- Roof of a quadcopter's body; the battery is strapped on top of it.
- Datum: x forward, y left, origin on the centre line.
- It rests on posts at (32, ±12), (-30, ±14.5) and (-77, ±16), and on the two nose sides at (70, ±13). All are held by M3 screws from above.
- Battery: 500 g, centred near x 0. In a 7 g climb it presses down with 35 N.
- A camera 20 mm wide tilts upward below the front end, about an axis at x 67, 13 mm under the plate.
- The propeller discs start 48 mm from the centre line.
- Leads need a place to be tied at the tail.
- The plate comes off whenever the boards are serviced. As the highest part of the frame it should be light.
- Quantity: 2,000 a year.

The battery sits between the posts at x 32 and -30, a span of 62 mm. Taken as a beam, 35 N in the middle gives 543 N mm. In 2 mm carbon-epoxy sheet with 20 mm of width left between the windows, that is about 41 MPa and 0.2 mm of sag at 60 GPa. So 2 mm is enough even with the plate well opened up.

I rout it in one go: outline, eight 3.2 mm screw holes, and windows. Seven windows lie under the battery, arranged so that ribs remain between the posts. An eighth lies behind the camera.

At the front the plate splits into two prongs, 15 mm apart, which reach the nose screws and leave the middle open above the front of the camera. A wide camera's top edges can still touch the prongs at steep tilt.

Two slanted slots near the tail, 3.5 x 2 mm, take cable ties for the leads.

The part in CadQuery (millimetres):

```python
"""Top plate."""

import cadquery as cq

TOP_T = 2.0
M3_HOLE = 3.2
TAIL_POST, MID_POST, FRONT_POST = (-77, 16), (-30, 14.5), (32, 12)
TIE_SLOT_L, TIE_SLOT_W = 3.5, 2.0
TOP_OUTLINE = [
    (64.5, 7.5, 6), (75.5, 7.5, 3.5), (73.5, 17, 3.5), (57, 17, 60), (39, 16, 80), (22.5, 18, 30), (15, 21, 10),
    (1, 17.5, 35), (-16, 23, 7), (-39, 16, 40), (-67.5, 16, 8), (-73.5, 19.5, 6), (-81, 19.5, 3.5), (-81, 12, 4), (-70.5, 0, 3),
]
CAMERA_WINDOW = [(54, 0, 25), (55, 6.5, 1.5), (50.5, 8, 3), (37.5, 0, 1)]
DECK_WINDOW = [(-17, 0, 1), (-27, 6.5, 2), (-41.5, 0, 1)]
DECK_SIDE_WINDOWS = [
    [(8, 4, 1), (25.5, 4, 1), (20.5, 12.5, 1)],
    [(11, 11.5, 1), (-6, 11, 25), (-16.5, 15.5, 1.5), (-21.5, 11, 1), (-10, 4, 10), (1.5, 4, 4)],
    [(-36.5, 9.5, 1), (-66.5, 9.5, 1), (-60.5, 4.5, 2), (-48.5, 4.5, 3)],
]
TOP_TIE_SLOTS = [(-74, 10.5, 130)]
NOSE_Y = 13.0
NOSE_TOP_SCREW = 70
SIDES = (1, -1)


def pair(*points):
    """Each point, and its twin on the right side."""
    return [(x, side * y) for x, y in points for side in SIDES]


SHORT_POSTS = pair(MID_POST, TAIL_POST)
LONG_POSTS = pair(FRONT_POST)
NOSE_TOPS = pair((NOSE_TOP_SCREW, NOSE_Y))


def flipped(corners):
    return [(x, -y, r) for x, y, r in reversed(corners)]


def whole(half):
    """A symmetric outline from its left half."""
    return half + [c for c in flipped(half) if c[1]]


def rounded(corners):
    """A sketch from corners (x, y, radius)."""
    points = [corner[:2] for corner in corners]
    sketch = cq.Sketch().polygon(points + points[:1])
    for x, y, radius in corners:
        if radius:
            corner = cq.selectors.NearestToPointSelector((x, y, 0))
            sketch = sketch.reset().vertices(corner).fillet(radius)
    return sketch.reset()


def cut_windows(plate, middle, sides, thickness):
    """Cuts windows on the centre line, and pairs of windows beside it."""
    for corners in [*map(whole, middle), *sides, *map(flipped, sides)]:
        plate = plate.cut(cq.Workplane("XY").placeSketch(rounded(corners)).extrude(thickness))
    return plate


def cut_tie_slots(plate, slots, thickness):
    for x, y, angle in slots:
        for side in SIDES:
            slot = (
                cq.Workplane("XY")
                .center(x, side * y)
                .slot2D(TIE_SLOT_L, TIE_SLOT_W, side * angle)
                .extrude(thickness)
            )
            plate = plate.cut(slot)
    return plate


part = cq.Workplane("XY").placeSketch(rounded(whole(TOP_OUTLINE))).extrude(TOP_T)
part = cut_windows(part, [CAMERA_WINDOW, DECK_WINDOW], DECK_SIDE_WINDOWS, TOP_T)
part = cut_tie_slots(part, TOP_TIE_SLOTS, TOP_T)
part = part.cut(
    cq.Workplane("XY")
    .pushPoints(SHORT_POSTS + LONG_POSTS + NOSE_TOPS)
    .circle(M3_HOLE / 2)
    .extrude(TOP_T)
)

result = part
```
